Four legs a year are needed for one quadcopter of 1.9 kg. Datum: midway between the leg's two bolt holes, on the underside of the frame plate; x points outward along the arm.

- The frame's underside is 56.8 mm above the floor.
- M3 holes in the frame at x = +15 and -15.
- Above the frame, the outer hole is open to a screwdriver. The inner one is covered by a deck 12 mm up, with room for a nut only.
- The foot must touch the floor at least 20 mm outboard of the datum, for a wider stance.
- A 10 g landing may come on one foot: 190 N, vertical.
- Hard indoor floors, which the foot must not scratch. Low mass.

The foot has to stand outboard of its bolts, so the load bends the leg. A round leg 14.5 mm across, splayed 32°, puts the foot 27 mm out. Its bore is 11.5 mm, leaving a 1.5 mm wall. Where the bore starts, 190 N x 25 mm / 181 mm³ plus 3 MPa of compression makes 29 MPa, against about 45 for sintered PA12.

Powder printing makes the hollow leg and its flange in one piece without supports. A 6 mm hole runs up through the flange, so loose powder can leave. The foot is a closed ball end, which meets the floor the same way at any tilt and doesn't scratch it.

The flange is 39 x 15 x 6 mm. The splayed leg hides the outer hole from below, so that hole is 4 mm, for a threaded insert and a bolt from above. The inner hole is 3.4 mm for a bolt from below.

CAD program (build123d, mm):

```python
"""Leg. Hangs from z = 0 on two root bolts, and splays toward +x."""

from math import cos, radians, sin
from build123d import *

ARM_Z = 68
PLATE_T = 1.2
M3_CLEAR, INSERT_D = 3.2, 4
ROOT_CLAMPS = (-130, -160)
CLAMP_H = 20
LEG_D, LEG_SPLAY, LEG_FLANGE = 14.5, 32, (39, 15, 6)
LEG_BORE, LEG_VENT = 11.5, 6
FRAME_Z = ARM_Z - CLAMP_H / 2 - PLATE_T

(length, width, thick), half_pitch = LEG_FLANGE, (ROOT_CLAMPS[0] - ROOT_CLAMPS[1]) / 2
way = Vector(sin(radians(LEG_SPLAY)), 0, -cos(radians(LEG_SPLAY)))
root = Vector(0, 0, -thick)
reach = (FRAME_Z - thick - LEG_D / 2) / cos(radians(LEG_SPLAY))
along = Plane(root, x_dir=(0, 1, 0), z_dir=way)
with BuildPart() as leg:
    with BuildSketch(Plane.XY.offset(-thick)):
        RectangleRounded(length, width, 5)
    extrude(amount=thick)
    for d, start, mode in ((LEG_D, -LEG_D / 3, Mode.ADD), (LEG_BORE, LEG_BORE / 3, Mode.SUBTRACT), (LEG_VENT, -2 * thick, Mode.SUBTRACT)):
        with BuildSketch(Plane(root, x_dir=along.x_dir, z_dir=-along.y_dir)):
            with BuildLine():
                Polyline((0, reach + d / 2), (0, start), (d / 2, start), (d / 2, reach))
                RadiusArc((d / 2, reach), (0, reach + d / 2), -d / 2)
            make_face()
        revolve(axis=Axis(root, way), mode=mode)
    split(bisect_by=Plane.XY, keep=Keep.BOTTOM)
    for x, d in ((half_pitch, INSERT_D), (-half_pitch, M3_CLEAR + 0.2)):  # an insert outside, a through bolt inside
        with Locations((x, 0)):
            Hole(d / 2, thick)

result = leg.part
```
